- First gear of a robot's roll axis; a 30:1 reducer follows its mesh.
- Datum: the motor's flange, z = 0, with z along the shaft.
- Shaft: 14 mm, from z = 4 to 30, with a 5 mm key and an M5 thread in its end.
- Mate: 98 teeth, module 1, from z = 24 to 36, at 70 mm between centres.
- The motor must come off with this part on it, through a 50 mm bore.
- 1.3 N m, peak 2 N m, at up to 5,100 rpm, in grease.
- Make 1,500 a year.

Centres of 70 mm and 98 teeth leave 42 teeth for this gear. Its tip circle is 44 mm, so it passes the 50 mm bore with 3 mm all round.

The peak load on the teeth is 2 / 0.021 = 95 N over 12 mm of width, so quenched and tempered 42CrMo4 needs no further hardening. The teeth stay as hobbed: 0.12 mm of play on the wheel's 49 mm radius is 2.4 mrad, and the reducer divides it by 30.

The 26 mm hub leaves 3.7 mm over the keyway. The gear sits partly beyond the shaft, so its bore ends in a floor 6 mm thick, which an M5 screw draws against the shaft's end. This sets the gear's place without a shoulder or set screw. A 20 mm groove next to the floor lets the slotting tool run out.

The model, in FreeCAD:

```python
"""Roll pinion."""

import math
import FreeCAD as App
import Part
from FreeCAD import Vector

LEAD_IN = 0.5
HOBBED = 0.06
CLEAR = {5: 5.5}
SHAFT, TIP, KEY = 14, 30, 5
PINION_PLAY = 0.02
ROLL_PINION_TEETH = 42
ROLL_COVER_FACE = 102
ROLL_GEAR = (126, 138)


def revolved(profile):
    points = [Vector(d / 2, 0, z) for d, z in profile]
    section = Part.Face(Part.makePolygon(points + points[:1]))
    return section.revolve(Vector(0, 0, 0), Vector(0, 0, 1), 360)


def keyway(shaft, key, a, b):
    return Part.makeBox(key_top(shaft, key), key, b - a, Vector(0, -key / 2, a))


def key_top(shaft, key):
    return shaft / 2 + {2: 1, 5: 2.3, 6: 2.8}[key]  # DIN 6885


def flank(module, teeth, backlash, tip=1.0, root=1.25):
    """Radius and half angle of an involute tooth of 20 degrees, from root to tip."""
    pitch, angle = module * teeth / 2, math.radians(20)
    base, low, high = pitch * math.cos(angle), pitch - root * module, pitch + tip * module
    half = (math.pi * module / 2 - backlash) / (2 * pitch) + math.tan(angle) - angle
    first, last = (math.sqrt((r / base) ** 2 - 1) for r in (low, high))
    rolls = [first + (last - first) * k / 4 for k in range(5)]
    return [(base * math.hypot(1, t), half - t + math.atan(t)) for t in rolls]


def polar(r, a, z):
    return Vector(r * math.cos(a), r * math.sin(a), z)


def gear(module, teeth, a, b, backlash=HOBBED):
    side, edges = flank(module, teeth, backlash), []
    for k in range(teeth):
        middle = 2 * math.pi * k / teeth
        up = [polar(r, middle - half, a) for r, half in side]
        down = [polar(r, middle + half, a) for r, half in side]
        following = polar(side[0][0], middle + 2 * math.pi / teeth - side[0][1], a)
        edges += [
            Part.Arc(up[0], up[2], up[4]).toShape(),
            Part.LineSegment(up[4], down[4]).toShape(),
            Part.Arc(down[4], down[2], down[0]).toShape(),
            Part.LineSegment(down[0], following).toShape(),
        ]
    return Part.Face(Part.Wire(edges)).extrude(Vector(0, 0, b - a))


def cut_teeth(blank, module, teeth, a, b):
    rim = Part.makeCylinder(module * (teeth / 2 + 2), b - a, Vector(0, 0, a))
    return blank.cut(rim.cut(gear(module, teeth, a, b)))


ROLL_PINION_FACES = [x - ROLL_COVER_FACE for x in ROLL_GEAR]
ROLL_PINION_BORE = SHAFT + PINION_PLAY
ROLL_PINION_MOUTH = 8
ROLL_PINION = [
    (15, ROLL_PINION_MOUTH),
    (26, ROLL_PINION_MOUTH),
    (26, ROLL_PINION_FACES[0]),
    (ROLL_PINION_TEETH + 2, ROLL_PINION_FACES[0]),
    (ROLL_PINION_TEETH + 2, ROLL_PINION_FACES[1]),
    (CLEAR[5], ROLL_PINION_FACES[1]),
    (CLEAR[5], TIP),
    (20, TIP),
    (20, TIP - 4),
    (ROLL_PINION_BORE, TIP - 4),
    (ROLL_PINION_BORE, ROLL_PINION_MOUTH + LEAD_IN),
]

pinion = revolved(ROLL_PINION)
pinion = cut_teeth(pinion, 1, ROLL_PINION_TEETH, *ROLL_PINION_FACES)
pinion = pinion.cut(keyway(SHAFT, KEY, 0, TIP - 3))

result = pinion.removeSplitter()
Part.show(result)
```
